In a robot's charging plug, a small linear actuator pushes a carrier along two parallel 9.5 mm rods, and one plate has to tie the rods' rear ends together and hold the actuator. From the point midway between the rods, they stand 52 mm to each side with M5 threads in their ends, and the actuator's axis lies on the same line, 22 mm to one side; its 10 mm rod passes through the plate, and its flange has two M4 screws 20 mm above and below that axis. The actuator pushes with up to 200 N, all inside a closed housing, and 150 plates are needed a year.

The plate is a short beam: 200 N at the actuator, held at the two rods. I cut it from 4.76 mm 5052 sheet. The narrow part beside the actuator sees 58 N × 49 mm = 2.8 N m on a section 22 mm wide, which is about 34 MPa and far below yield.

The thickness also serves the threads. The actuator's M4 screws go straight into the plate, with over five turns, so no nuts are needed on the side where the carrier comes to rest.

The outline is 126 mm long and 22 wide, and widens to 56 only round the actuator's flange. Laser cutting gives this shape at no extra cost. A 12 mm hole clears the moving rod by 1 mm all round, and 5.5 mm holes let the guide rods align before their screws are tightened.

The model, in CadQuery:

```python
"""Pusher plate."""

import cadquery as cq

SIDES = (-1, 1)
T48 = 4.76
CLEAR = {2: 2.4, 3: 3.4, 4: 4.5, 5: 5.5, 6: 6.6, 8: 9}
BLADE_Y = 2
GUIDE_X = 52
GUIDE_Y = -11
PUSH_X = 22

CARRIER = (2 * GUIDE_X + 22, 2 * (BLADE_Y - GUIDE_Y))
PUSHER_EAR = 20
PUSHER_PLATE_HOLES = [(PUSH_X, s * PUSHER_EAR) for s in SIDES]


def make_pusher_plate():
    outline = [
        (-CARRIER[0] / 2, -11), (PUSH_X - 25, -11), (PUSH_X - 10, -28),
        (PUSH_X + 10, -28), (PUSH_X + 25, -11), (CARRIER[0] / 2, -11),
        (CARRIER[0] / 2, 11), (PUSH_X + 25, 11), (PUSH_X + 10, 28),
        (PUSH_X - 10, 28), (PUSH_X - 25, 11), (-CARRIER[0] / 2, 11),
    ]
    return (
        cq.Workplane("XY")
        .polyline(outline).close()
        .extrude(T48)
        .edges("|Z").fillet(5)
        .faces(">Z").workplane(origin=(0, 0, T48))
        .pushPoints([(s * GUIDE_X, 0) for s in SIDES]).hole(CLEAR[5])
        .pushPoints([(PUSH_X, 0)]).hole(12)
        .pushPoints(PUSHER_PLATE_HOLES).hole(4)
    )


result = make_pusher_plate()
```
